A sheet-steel cover hides the lift drive on the front of a pallet wrapper's mast. Four identical parts hold it on the mast's flat steel face, two under its top and two behind its chin; 1,200 are needed a year. The top is level, and its M5 screws go in from above, 12 mm out from the mast. The chin's inside starts at the mast's face and rises outward at 43 degrees; its M5 screws go in square to it, 30 mm up the slope. The sheet is 1.5 mm thick and the screws are 10 mm long. The cover weighs about 2.2 kg, but someone may lean on it with 300 N. It must come off from outside, with one key.

One shape has to serve two places, so each piece gets both seats: a level top edge and a lower edge that slopes at 43 degrees.

It is cut by laser from 10 mm S235 and welded to the mast on edge. The threads go into the plate's edges, where 10 mm leaves 2.5 mm of steel on each side of an M5. They are 11 mm deep, for the 8.5 mm of screw that passes the sheet.

The piece stands 32 mm out, enough for the chin's screw, which enters 22 mm from the mast. It is 60 mm high, so the two drilled holes end about 14 mm apart. The slope stops 8 mm from the mast, as it would otherwise run out to a sharp point at the weld.

The model, in CadQuery:

```python
"""Cover lug. Welded to the mast's front. The head cover's top is screwed to the top edge of the upper two, and its chin to the slope of the lower two."""

import math
import cadquery as cq

COVER_OUT = 95
COVER_KNEE = 1704
COVER_FOOT = 1615
CHIN_SCREW = 30
COVER_LUG, COVER_SCREW_X = (10, 32, 60), -12  # the lugs' thickness, reach and height; the two upper screws
PITCH = {3: 0.5, 4: 0.7, 5: 0.8, 6: 1, 8: 1.25, 10: 1.5, 12: 1.75, 20: 2.5}


def sin(a):
    return math.sin(math.radians(a))


def cos(a):
    return math.cos(math.radians(a))


def tan(a):
    return math.tan(math.radians(a))


def core(d):
    return round(d - PITCH[d] + 0.001, 1)


def tapped(d, depth):
    """Blind threads, drilled three pitches deeper."""
    r, drilled = core(d) / 2, depth + 3 * PITCH[d]
    return (
        cq.Workplane("XZ")
        .polyline([(0, 0), (d / 2, 0), (d / 2, depth), (r, depth), (r, drilled), (0, drilled + r / tan(59))])
        .close()
        .revolve(360, (0, 0), (0, 1))
    )


CHIN_SLOPE = math.degrees(math.atan2(COVER_KNEE - COVER_FOOT, COVER_OUT))

(thick, reach, high), toe = COVER_LUG, 8
thread = tapped(5, 11)
top_thread = thread.rotate((0, 0, 0), (0, 1, 0), 180).translate((COVER_SCREW_X, 0, high))
chin_thread = thread.rotate((0, 0, 0), (0, 1, 0), CHIN_SLOPE).translate(
    (-CHIN_SCREW * cos(CHIN_SLOPE), 0, CHIN_SCREW * sin(CHIN_SLOPE))
)

lug = (
    cq.Workplane("XZ")
    .polyline([(0, toe * tan(CHIN_SLOPE)), (0, high), (-reach, high), (-reach, reach * tan(CHIN_SLOPE)), (-toe, toe * tan(CHIN_SLOPE))])
    .close()
    .extrude(thick / 2, both=True)
    .edges("|Y").edges(">Z").edges("<X")
    .fillet(3)
    .cut(top_thread)
    .cut(chin_thread)
)

result = lug
```
